This part hangs a camera carriage from two parallel rails and lets it slide along them. Datum: centre of the carriage's flat deck, x across the rails, y along them, z up. The deck supports x ±55, y ±23 and has M3 threads at x ±50.3, y ±18. The rails are 8 mm in diameter, at x ±45 and z 12. Bought rubber grommets ride on them, two per rail. Each snaps into a 12 mm hole in a panel 1.5 mm thick, and is 16.5 mm in diameter and 6.5 mm long. The slide ends where they meet fixed grommets, whose inner faces stand at y ±91; we need at least 40 mm of travel each way. At 3 g one grommet can carry 50 N across its rail. Weight matters, as it flies. 400 a year.

The grommets ask for a 1.5 mm panel standing across the rails, and the deck asks for a flat one. One sheet of 5052-H32, 1.52 mm thick, laser-cut with both ends bent up, gives both without joints.

The upright ears stand at y ±42.8. With half a grommet added, that leaves 91 - 46.05 = 45 mm of travel each way, and a long base against pitching. The inside bend radius is only 1.52 mm: the bend ends at z 3.04, just below the grommet's rim at 3.75.

Each ear leaves a 2.2 mm rim round its hole. The ears pull the plate up off the deck, so the weakest place is at the screws, 24.8 mm from the ear. Half the plate, less its openings, is about 34 mm wide there, so 50 x 24.8 / (34 x 1.52² / 6) gives about 95 MPa, well under yield.

Round and triangular windows take out mass. The screw holes are 3.4 mm. Four more holes of that size are spare.

The part in CadQuery (millimetres):

```python
"""Top plate."""

from math import acos, atan2, cos, hypot, sin, sqrt
import cadquery as cq

THIN = 1.52
M3_CLEAR = 3.4
RAIL_X = 45
RAIL_Z = 154
PLATE_GROMMET_HOLE = 12
TOP_Z, TOP_HALF, TOP_EAR_Y, TOP_EAR_R = 142, 56.5, 42.8, 8.2
TOP_FLANGE_HALF, TOP_FLANGE_H, TOP_BEND_R = 51, 10.5, 1.52
TOP_CENTRE_D, TOP_CORNER_D, TOP_CORNER_AT, TOP_SIDE_Y = 20.5, 15, 29.8, 20
TOP_SIDE_R = 50
TOP_WINDOW, TOP_WINDOW_R = [(16.3, -16.5), (33.3, 0), (16.3, 16.5)], 2
TOP_SCREW, TOP_SPARE = (50.3, 18), (40, 18.5)


def mirrored(points):
    return [(-x, y) for x, y in points]


def tangent(point, centre, radius, side):
    """Where a line from the point touches the circle."""
    dx, dy = point[0] - centre[0], point[1] - centre[1]
    angle = atan2(dy, dx) + side * acos(radius / hypot(dx, dy))
    return centre[0] + radius * cos(angle), centre[1] + radius * sin(angle)


def bend(y, z, radius, thickness, width):
    """A right-angle bend of sheet about its centre, from the plate up to the flange."""
    outer = radius + thickness
    k = sqrt(0.5)
    return (
        cq.Workplane("YZ")
        .moveTo(y, z - outer)
        .threePointArc((y + k * outer, z - k * outer), (y + outer, z))
        .lineTo(y + radius, z)
        .threePointArc((y + k * radius, z - k * radius), (y, z - radius))
        .close()
        .extrude(width / 2, both=True)
    )


bend_y, bend_z, ear = TOP_EAR_Y - THIN / 2 - TOP_BEND_R, THIN + TOP_BEND_R, (RAIL_X, RAIL_Z - TOP_Z)
foot = tangent((TOP_FLANGE_HALF, bend_z), ear, TOP_EAR_R, 1)
neck = (RAIL_X - (TOP_EAR_R ** 2 - (ear[1] - TOP_FLANGE_H) ** 2) ** 0.5, TOP_FLANGE_H)
crown = (RAIL_X, ear[1] + TOP_EAR_R)

half = [(TOP_FLANGE_HALF, -bend_y), (TOP_HALF, -TOP_SIDE_Y), (TOP_HALF, TOP_SIDE_Y), (TOP_FLANGE_HALF, bend_y)]
plate = (
    cq.Workplane("XY")
    .polyline(half + mirrored(half[::-1]))
    .close()
    .extrude(THIN)
    .edges("|Z")
    .edges(">X or <X")
    .fillet(TOP_SIDE_R)
    .pushPoints([(0, 0)])
    .circle(TOP_CENTRE_D / 2)
    .cutBlind(THIN)
    .rarray(2 * TOP_CORNER_AT, 2 * TOP_CORNER_AT, 2, 2)
    .circle(TOP_CORNER_D / 2)
    .cutBlind(THIN)
    .rarray(2 * TOP_SCREW[0], 2 * TOP_SCREW[1], 2, 2)
    .circle(M3_CLEAR / 2)
    .cutBlind(THIN)
    .rarray(2 * TOP_SPARE[0], 2 * TOP_SPARE[1], 2, 2)
    .circle(M3_CLEAR / 2)
    .cutBlind(THIN)
)

window = cq.Workplane("XY").polyline(TOP_WINDOW).close().extrude(THIN).edges("|Z").fillet(TOP_WINDOW_R)
for i in range(4):
    plate = plate.cut(window.rotate((0, 0, 0), (0, 0, 1), 90 * i))

flange = (
    cq.Workplane("XZ", origin=(0, TOP_EAR_Y + THIN / 2, 0))
    .moveTo(TOP_FLANGE_HALF, bend_z)
    .lineTo(*foot)
    .threePointArc(crown, neck)
    .lineTo(-neck[0], neck[1])
    .threePointArc((-crown[0], crown[1]), (-foot[0], foot[1]))
    .lineTo(-TOP_FLANGE_HALF, bend_z)
    .close()
    .extrude(THIN)
    .edges("|Y")
    .edges(">Z")
    .fillet(6)
    .pushPoints([ear, *mirrored([ear])])
    .circle(PLATE_GROMMET_HOLE / 2)
    .cutBlind(THIN)
    .union(bend(bend_y, bend_z, TOP_BEND_R, THIN, 2 * TOP_FLANGE_HALF))
)

result = plate.union(flange).union(flange.mirror("XZ"))
```
